When a crew member pushes a fresh battery into the robot on a roof, he can't see its back end. A guide on each side must lead it straight onto its pegs.

- The battery is 172 mm wide and 110 mm long. Home, it reaches from x 23 to x 133, with x measured toward the door.
- It stands on an aluminium shelf that runs from x 23 to x 177. The guides stand on it too.
- The door is 180 mm wide, centred on the battery.
- Behind the battery, two tapered pegs with 3 mm tips enter 6.5 mm holes over the last 10 mm of travel.
- Side pushes are by hand only.

400 a year, for left and right together.

A low strip on edge is all this needs: 14 mm high, bent once from 3.04 mm 5052 sheet, welded down and powder-coated.

The straight part runs from x 32 to x 122 and stands 0.5 mm off the battery's side. When the pegs reach their holes, it already holds nearly 90 mm of the battery. The 3 mm tips have 1.75 mm to spare all round in the 6.5 mm holes, so 0.5 mm of side play can't make them miss.

From x 122 to x 164 the strip flares out by 8°, or 5.9 mm. The mouth then stands 92.4 mm from the middle, wider than the door's 90 mm, so a battery that clears the door can't catch on the guide's end.

The strip is the same seen from above and below. Turned over, it serves the other side, and the shop makes one part instead of two.

The part in OpenSCAD (millimetres):

```openscad
// Battery guide. Stands on the shelf at z = 0, with x as in the brief. Its face toward the battery is y = 0, 86.5 from the battery's middle; its mouth flares wider than the door.

$fn = 96;

SHEET = 3.04;
SHEET_R = 3.2;
BAY_GUIDE_H = 14;
BAY_GUIDE_XS = [32, 122, 164];
BAY_GUIDE_FLARE = 8;

rear = BAY_GUIDE_XS[0];
knee = BAY_GUIDE_XS[1];
mouth = BAY_GUIDE_XS[2];
out = (mouth - knee) * tan(BAY_GUIDE_FLARE);

// The bend's axis, on the side away from the battery
bend_r = SHEET_R + SHEET;
pivot = [knee - bend_r * tan(BAY_GUIDE_FLARE / 2), bend_r];

// Points around the bend, from angle a to angle b off the base wall
function bend(r, a, b) =
    let (n = ceil($fn * abs(b - a) / 360))
    [for (i = [0 : n])
        let (turn = a + (b - a) * i / n)
        pivot + r * [sin(turn), -cos(turn)]];

module guide() {
    linear_extrude(BAY_GUIDE_H)
        polygon(concat(
            [[rear, 0]],
            bend(bend_r, 0, BAY_GUIDE_FLARE),
            [[mouth, out],
             [mouth, out] + SHEET * [-sin(BAY_GUIDE_FLARE), cos(BAY_GUIDE_FLARE)]],
            bend(SHEET_R, BAY_GUIDE_FLARE, 0),
            [[rear, SHEET]]
        ));
}

guide();
```
